- Carries a lifting hoop's load from an air drive into a vacuum chamber. Datum: the driven end.
- Drive: a crowned steel button pushes here with up to 3,120 N. A claw with a lip 3.9 mm thick and an opening 13 mm wide pulls from 8 mm on; an M4 screw holds it at 4 mm.
- Anti-turn key: 7.97 x 16 mm, centred at 20.5 mm, underneath, with an M4 screw from above; 6 N m.
- Two 20 mm bushings run between 31.5 and 163.5 mm.
- Bellows: weld lip 1 mm thick, 40 mm across, bored 35 mm, meeting at 211 mm. Its two rider rings, bored 20.4 mm, slide on the shaft up to 193 mm.
- Sleeve and cap: bored 30 mm, seated at 218 mm; three M4 screws, drilled through as vents, on a 22 mm circle and a 4 mm dowel.
- Tilt at the top: 30 N m.
- No leak path and no trapped air; 300 a year.

Air lies along the shaft and vacuum above its head, so head and shaft are one piece. Turning it from bar as thick as the head wastes metal, but a joined head would add a seam that could leak. 316L welds cleanly to the bellows.

The running length is ground to 19.95 mm. All cuts for claw and key sit in a 19.45 mm tail, 31 mm long, so their edges never touch the bushings. The claw's neck is 12 mm across. The key's seat is 8 mm wide and 20 mm long, with its floor 6.5 mm from the centre.

Under the head a 19.3 mm relief lets the grinding wheel run out. It is the weakest place in tilt, at 43 MPa. A 34.95 mm pilot centres the bellows, and a groove down to 34 mm leaves a 1 mm weld lip that the solid head cannot chill.

On top, a 29.97 mm boss centres sleeve and cap. A 1.5 mm cross drilling vents the dowel's hole.

The part in build123d (millimetres):

```python
"""Lift shaft, standing on its driven end at z = 0; the key's side, underneath in the brief, is -Y."""

from build123d import *

RUN = 0.05  # off a shaft that slides
PILOT = 0.05  # off a spigot that locates
CLOSE = 0.03  # off a key or spigot that sets the tool's angle
LEAD = 0.5
EDGE = 0.3
BODY_LEN = 91
ROD_PROUD = 8
SHIM = (13, 19, 0.5)  # DIN 988; none to three of them set the height from -0.5 to +1
STUD_AT = BODY_LEN + ROD_PROUD + SHIM[2]
STUD_COLLAR = 3
STUD_NECK = (12, STUD_COLLAR, 4.5)
BUTTON_T = 4
BUTTON_TOP = STUD_COLLAR + STUD_NECK[2] + BUTTON_T
SHAFT_AT = STUD_AT + BUTTON_TOP
TAIL_D, TAIL_HEAD, TAIL_LEN, TAIL_TAP = 19.5, 8, 31, 9  # the shaft's tail is under size, so that its edges never touch the bushings
TAIL_NECK = (STUD_NECK[0], TAIL_HEAD, 4)
SOCKET_SCREW = 4
ADAPTER_LEN = 63
NECK_AT = BODY_LEN + ADAPTER_LEN
NECK_LEN = 42.5
NECK_FLANGE_T = 12.5
NECK_FACE = NECK_LEN + NECK_FLANGE_T
DOWEL_D = 4
DOWEL_DEPTH = 7
DOWEL_PRESS_HOLE = DOWEL_D - 0.03
KEY_W = 8
KEY_LEN = 16
KEY_SEAT = 6.5
KEY_AT = sum(TAIL_NECK[1:]) + LEAD + KEY_LEN / 2
KEYSEAT_LEN, KEYSEAT_R = 20, 2.5
KEY_SCREW = 4
KEY_SCREW_SEAT = 5.5
KEY_SCREW_BORE = 8
FLANGE_AT = NECK_AT + NECK_FACE
FLANGE_LEN = 62  # so long that the raised sleeve still covers every fold
BELLOWS_AT = FLANGE_AT + FLANGE_LEN
BELLOWS_LEN = 51
WELD_D = 40
WELD_LIP = 1
WELD_RELIEF = 2
WELD_PILOT_D, WELD_PILOT_LEN = 35, 2
SHAFT_D = 20
HEAD_AT, HEAD_T = BELLOWS_AT + BELLOWS_LEN - SHAFT_AT, 7
BOSS_D, BOSS_H = 30, 4.5
SHAFT_LEN = HEAD_AT + HEAD_T + BOSS_H
GRIND_RELIEF = (19.3, HEAD_AT - WELD_PILOT_LEN - 3, 3)
HEAD_ROOT = 34  # under the seam's root, so that the solid head cannot chill the weld lip
HEAD_RELIEF = (HEAD_ROOT, HEAD_AT + WELD_LIP, WELD_RELIEF)
DOWEL_VENT_D, DOWEL_VENT_AT = 1.5, SHAFT_LEN - DOWEL_DEPTH + 0.5  # no air stays under the dowel in vacuum
CAP_SCREW = 4
CAP_PCD = 22
CAP_TAP = 7.5
PITCH = {2: 0.4, 2.5: 0.45, 3: 0.5, 4: 0.7, 5: 0.8, 8: 1.25}
CORE = {2: 1.6, 3: 2.5, 4: 3.3, 5: 4.2, 8: 6.8}
CLEAR = {2: 2.4, 3: 3.4, 4: 4.5, 5: 5.5}
SLEEVE_SCREWS = (CAP_PCD / 2, 3, 90)
SHAFT_OUTSIDE = [(TAIL_D - PILOT, 0, LEAD), (TAIL_D - PILOT, TAIL_LEN), (SHAFT_D - RUN, TAIL_LEN + 1), (SHAFT_D - RUN, HEAD_AT - WELD_PILOT_LEN),
                 (WELD_PILOT_D - PILOT, HEAD_AT - WELD_PILOT_LEN, EDGE), (WELD_PILOT_D - PILOT, HEAD_AT), (WELD_D, HEAD_AT),
                 (WELD_D, HEAD_AT + HEAD_T, LEAD), (BOSS_D - CLOSE, HEAD_AT + HEAD_T), (BOSS_D - CLOSE, SHAFT_LEN, EDGE)]


def half_section(outside, inside=None):
    """The half section of a turned piece between its two contours."""
    corners = outside + (inside or [(0, outside[0][1]), (0, outside[-1][1])])[::-1]
    with BuildSketch(Plane.XZ, mode=Mode.PRIVATE) as section:
        Polygon(*[(d / 2, z) for d, z, *_ in corners], align=None)
        for d, z, *size in corners:
            if size:
                chamfer(section.vertices().sort_by_distance((d / 2, z, 0))[0], size[0])
    return section.sketch


def band(d, start, width, other_d):
    """The half section of a groove or a plain ring between two diameters."""
    low, high = sorted((d, other_d))
    return half_section([(high, start), (high, start + width)], [(low, start), (low, start + width)])


def drill_depth(size, tap_depth):
    """A blind tapped hole is drilled three pitches deeper than its thread."""
    return tap_depth + 3 * PITCH[size]


def tapped(size, depth):
    """The sizes of a blind tapped hole: the core drill, and the thread at its major diameter."""
    return dict(radius=CORE[size] / 2, depth=drill_depth(size, depth), counter_bore_radius=size / 2, counter_bore_depth=depth)


def side_face(normal, distance, z):
    """A plane on a side of a piece, with its x along the centre line."""
    return Plane(Vector(normal) * distance + Vector(0, 0, z), x_dir=(0, 0, 1), z_dir=normal)


TOP = (0, 1, 0)
BOTTOM = (0, -1, 0)
NEAR = (-1, 0, 0)

with BuildPart() as shaft:
    revolve(half_section(SHAFT_OUTSIDE), Axis.Z)
    revolve(band(*GRIND_RELIEF, SHAFT_D), Axis.Z, mode=Mode.SUBTRACT)
    revolve(band(*HEAD_RELIEF, WELD_D), Axis.Z, mode=Mode.SUBTRACT)
    revolve(band(*TAIL_NECK, SHAFT_D), Axis.Z, mode=Mode.SUBTRACT)
    with BuildSketch(side_face(BOTTOM, KEY_SEAT, KEY_AT)):
        RectangleRounded(KEYSEAT_LEN, KEY_W, KEYSEAT_R)
    extrude(amount=SHAFT_D / 2, mode=Mode.SUBTRACT)
    with Locations(side_face(TOP, SHAFT_D / 2, KEY_AT)):
        CounterBoreHole(CLEAR[KEY_SCREW] / 2, KEY_SCREW_BORE / 2, SHAFT_D / 2 - KEY_SCREW_SEAT)
    with Locations(side_face(NEAR, (TAIL_D - PILOT) / 2, TAIL_HEAD / 2)):
        CounterBoreHole(**tapped(SOCKET_SCREW, TAIL_TAP))
    with Locations((0, 0, SHAFT_LEN)), PolarLocations(*SLEEVE_SCREWS):
        CounterBoreHole(**tapped(CAP_SCREW, CAP_TAP))
    with Locations((0, -CAP_PCD / 2, SHAFT_LEN)):
        Hole(DOWEL_PRESS_HOLE / 2, DOWEL_DEPTH)
    with Locations(side_face(BOTTOM, WELD_D / 2, DOWEL_VENT_AT)):
        Hole(DOWEL_VENT_D / 2, (WELD_D - CAP_PCD) / 2)

result = shaft.part
```
